This piece joins a motorcycle's side stand to the frame, carries the leg's pivot and stops its swing. Take the pivot axis and the middle of the leg's 9.7 mm fork slot as datum, and the line of the frame holes as level: the frame pad, at 43 degrees to the plane of swing, has two M10 holes 42 mm apart fore and aft, their middle 55 mm above the pivot, 12 mm rearward and 17.5 mm outboard. A 13.85 mm journal turns in it. The fork's slot runs 20 mm down from the pivot axis to its floor, and its cheeks reach up to 17 mm beyond the axis. The leg's flats, 12.5 mm either side of its centre line, must stop against it 23 degrees forward and 91 rearward of straight down. It holds the 6 mm stub of a spring post, 22 mm above the pivot and 3.5 mm forward. An arm at the front has two plain holes: 11.5 mm, 7 mm above the pivot and 30.5 mm forward, and 6.6 mm, 21 mm above and 54 mm forward. The worst load gives 204 N m out of plane near the post and 133 N m on the front stop. It meets rain and salt; 40,000 a year.

One bent plate can reach from the fork to the slanted pad. At 204 N m, 9.53 mm plate 61 mm wide, less the post's hole, bears about 245 MPa, so S355 with its 355 MPa yield will do. I order the cold-forming grade, S355MC, because the inside bend radius is only 14.5 mm. The outline is laser cut, and its edges form both stops.

The tongue is milled on its outboard side to 9.2 mm, which leaves 0.5 mm of play in the slot whatever the plate's rolling tolerance. Its bore is reamed to 14 mm for 0.15 mm of running play, with a 1.2 mm chamfer to guide the journal in. The ring round the bore sits off centre, so it is widest toward the rear, where it bends most. The frame holes are 11 mm, normal clearance for M10. The notch behind the tongue remains the most stressed place. It is coated black once the post is welded in, with the bore plugged, as 0.075 mm of paint on its wall would take up all the running play; the journal's grease keeps rust off the bare wall.

The model, in CadQuery:

```python
"""Bracket.

The pivot is the Z axis, and z = 0 is the middle of the fork slot. With the frame holes level, +X is up, +Y rearward and +Z inboard.
"""

import math

import cadquery as cq

PARKED = 20
STOWED = -94
RAKE = 3  # on the motorcycle the frame holes' line tilts, and -X points so far behind true straight down, from which PARKED and STOWED count
BORE = 14
PLATE = 9.53
TONGUE_T, FACED_TO = 9.2, 18  # the outboard side is milled to this thickness, whatever the plate's, as far as the fork sweeps
TONGUE_R, TONGUE_FILLET = 16, 4
TONGUE_AT = (1, 1)  # the ring stands out 2 further at the rear, where it bends most
LEAD_IN = 1.2  # the bore's chamfer, which guides the journal in
BEND_AT, BEND_R, BEND, BEND_K = 22, 14.5, 43, 0.43  # 1.5 thicknesses, to spare the cut edges
FRONT, REAR, RELIEF_R = -24.5, 36.5, 6  # the two ends of the bend, and the round that leads into the front one
ARM_HOLES = [((7, -30.5), 11.5), ((21, -54), 6.6)]
EAR = 48.5
MOUNT_L, MOUNT_R = 39, 15.5  # the face that is bolted to the frame
FRAME_HOLE, FRAME_HOLES = 11, [(23, -9), (23, 33)]  # ISO 273 clearance for two M10 frame bolts
STOP_SIDE = 12.5  # from the leg's centre line to its flats, which meet the stops
SEAT_PLAY = 0.1
POST_AT = (22, -3.5)
STUB_D = 6
FACE = TONGUE_T / 2  # the bracket's inboard face
NEUTRAL_R = BEND_R + BEND_K * PLATE
BEND_Z = FACE - PLATE - BEND_R
MOUNT_AT = (
    cq.Location((BEND_AT, 0, BEND_Z))
    * cq.Location((0, 0, 0), (0, 1, 0), BEND)
    * cq.Location((0, 0, BEND_R))
)


def on_stop(swing, along, side):
    """The point of the bracket that lies against the leg's flat at that swing."""
    turn = math.radians(swing + RAKE)
    x, y = -along, side * STOP_SIDE
    return x * math.cos(turn) - y * math.sin(turn), x * math.sin(turn) + y * math.cos(turn)


def outline(corners):
    points = [corner[:2] for corner in corners]
    face = cq.Sketch().polygon([*points, points[0]])
    for x, y, radius in corners:
        if radius:
            face = face.vertices(cq.selectors.NearestToPointSelector((x, y, 0))).fillet(radius).reset()
    return face


def plate():
    """The flat of the bracket: rear stop, tongue, front stop and arm."""
    flat = outline([
        (BEND_AT, REAR, 0), (*on_stop(STOWED, 27, 1), 6), (*on_stop(STOWED, 0, 1), 0),
        (*on_stop(PARKED, 0, -1), 0), (*on_stop(PARKED, 28, -1), 3.5), (-19.5, -30.5, 5), (3.5, -36, 40),
        (15, -61, 5), (26.5, -60, 3), (26.5, -51, 6), (BEND_AT, -46, 8), (BEND_AT, FRONT, 0)])
    tongue = cq.Workplane(origin=(*TONGUE_AT, FACE)).circle(TONGUE_R).extrude(-PLATE)
    return (
        cq.Workplane(origin=(0, 0, FACE))
        .placeSketch(flat)
        .extrude(-PLATE)
        .union(tongue)
        .edges("|Z")
        .filter(lambda e: math.dist(e.Center().toTuple()[:2], TONGUE_AT) < TONGUE_R + 0.5)
        .fillet(TONGUE_FILLET)
    )


def mount_outline():
    """The face that is bolted to the frame, from the end of the bend."""
    return outline([(0, FRONT, 0), (MOUNT_L, FRONT, MOUNT_R), (MOUNT_L, EAR, MOUNT_R), (15, EAR, MOUNT_R), (3, REAR, 5), (0, REAR, 0)])


bend = (
    cq.Workplane("YZ", origin=(BEND_AT, 0, 0))
    .moveTo(FRONT - RELIEF_R, FACE - PLATE)
    .rect(REAR - FRONT + RELIEF_R, PLATE, centered=False)
    .revolve(BEND, (0, BEND_Z), (1, BEND_Z))
)

relief = []
for height in (BEND_R / 2, 2 * BEND_R):  # the relief is cut flat, so it fans out with the bend
    fanned = RELIEF_R * height / NEUTRAL_R
    relief.append(
        cq.Workplane(origin=(BEND_AT, 0, BEND_Z + height))
        .moveTo(fanned, FRONT)
        .ellipseArc(fanned, RELIEF_R, 90, 180)
        .lineTo(MOUNT_L, FRONT - 2 * RELIEF_R)
        .lineTo(MOUNT_L, FRONT)
        .close()
        .val()
    )

mount = (
    cq.Workplane(cq.Plane(MOUNT_AT))
    .placeSketch(mount_outline().push(FRAME_HOLES).circle(FRAME_HOLE / 2, mode="s").reset())
    .extrude(PLATE)
)

facing = cq.Workplane(origin=(FACED_TO - EAR, 0, -FACE - PLATE / 2)).box(2 * EAR, 4 * EAR, PLATE)

bracket = (
    plate()
    .union(bend)
    .cut(cq.Workplane(obj=cq.Solid.makeLoft(relief)))
    .union(mount)
    .cut(facing)
    .copyWorkplane(cq.Workplane("YX", origin=(0, 0, -FACE)))
    .pushPoints([(0, 0)])
    .cskHole(BORE, BORE + 2 * LEAD_IN, 90)
)
for at, d in [(POST_AT, STUB_D + SEAT_PLAY), *ARM_HOLES]:
    bracket = bracket.copyWorkplane(cq.Workplane(origin=(0, 0, FACE))).pushPoints([at]).hole(d)

result = bracket
```
